- Two spare cables, 11 and 14 mm thick, hang in coils on top of a robot's balancer until the hirer needs them. This bracket holds them.
- It sits on a cast pad, 32 wide, whose flat face is 196 mm from the balancer's axis. Two M8 threads there stand 60 apart along the axis.
- Beside the pad the balancer is a painted cylinder of about 179 mm radius.
- The cables cross the balancer, and are tied down with straps 25 wide that must pass behind the bracket.
- Weight of the coils: about 5 kg. The balancer swings up to 20° either way.
- Hosed down and knocked about; 400 a year.

Five kilograms need no more than sheet. I take 3 mm S235, laser-cut, bent and powder coated, since 400 a year pay for no press tool.

The flat is a T. The stem is 60 wide and the crossbar 308 by 130. Two 9 mm holes on the centre line take the M8 screws.

A flat crossbar would stand far off the cylinder at its ends and catch on things. Both wings are therefore folded down by 24°, along lines 38 from the middle. They then follow the cylinder, with over 15 mm behind them for a strap.

Each wing has two slots of 30 × 14, 58 apart. A 25 mm strap goes down one and up the other, over a cable that runs across. Outer corners are rounded to 8, to spare hands and cable sheaths.

The part in FreeCAD (millimetres):

```python
"""Cable bracket. Its origin lies midway between the screws, on the pad's face, 196 from the balancer's axis; y runs along that axis, and z looks away from it."""

import math
import FreeCAD as App
import Part
from FreeCAD import Vector

CLEARANCE = {8: 9}
SHEET_T = 3
CLIP_PLATE, CLIP_WING = (76, 310), (130, 116)


def outline(points):
    """A plate of the sheet's thickness with corners (u, v, radius)."""
    wire = Part.makePolygon([Vector(u, v, 0) for u, v, r in points + points[:1]])
    solid = Part.Face(wire).extrude(Vector(0, 0, SHEET_T))
    for radius in sorted({r for u, v, r in points}):
        spots = [Vector(u, v, SHEET_T / 2) for u, v, r in points if r == radius]
        edges = [e for e in solid.Edges if any(e.CenterOfMass.distanceToPoint(p) < 1e-3 for p in spots)]
        solid = solid.makeFillet(radius, edges)
    return solid


def oblong(w, h, radius, at):
    return outline([(at[0] + i * w / 2, at[1] + j * h / 2, radius) for i, j in ((-1, -1), (1, -1), (1, 1), (-1, 1))])


CLIP_HALF = [
    (CLIP_PLATE[0] / 2 - 8, -CLIP_PLATE[1] / 2 - 40, 8),
    (CLIP_PLATE[0] / 2 - 8, CLIP_PLATE[1] / 2 - 40 - CLIP_WING[0], 3),
    (CLIP_PLATE[0] / 2 + CLIP_WING[1], CLIP_PLATE[1] / 2 - 40 - CLIP_WING[0], 8),
    (CLIP_PLATE[0] / 2 + CLIP_WING[1], CLIP_PLATE[1] / 2 - 40, 8),
]
low, high = CLIP_HALF[2][1], CLIP_HALF[3][1]

# The flat, with its screw holes and windows
holes = [Part.makeCylinder(CLEARANCE[8] / 2, SHEET_T, Vector(0, v, 0)) for v in (-30, 30)]
windows = [oblong(30, 14, 2, (side * (CLIP_PLATE[0] / 2 + 70), high - v)) for side in (-1, 1) for v in (36, 94)]
flat = outline(CLIP_HALF + [(-u, v, r) for u, v, r in CLIP_HALF[::-1]])
for tool in holes + windows:
    flat = flat.cut(tool)

# The wings are folded down about lines at the plate's sides
angle, radius, k = 24, SHEET_T, 0.38
allowance = math.radians(angle) * (radius + k * SHEET_T)
start = CLIP_PLATE[0] / 2 - allowance / 2

plate = flat.common(Part.makeBox(2 * start, 1000, 100, Vector(-start, -500, -50)))

wings = []
for side in (-1, 1):
    hinge, axis = Vector(side * start, 0, -radius), Vector(0, side, 0)

    a, b = (low, high)[::side]
    section = Part.makePolygon([
        Vector(side * start, a, 0),
        Vector(side * start, b, 0),
        Vector(side * start, b, SHEET_T),
        Vector(side * start, a, SHEET_T),
        Vector(side * start, a, 0),
    ])
    zone = Part.Face(section).revolve(hinge, axis, angle)

    beyond = Part.makeBox(500, 1000, 100, Vector(side * (start + allowance + 250) - 250, -500, -50))
    flange = flat.common(beyond)
    flange.translate(Vector(-side * allowance, 0, 0))
    flange.rotate(hinge, axis, angle)

    wings += [zone, flange]

result = plate.multiFuse(wings).removeSplitter()
Part.show(result)
```
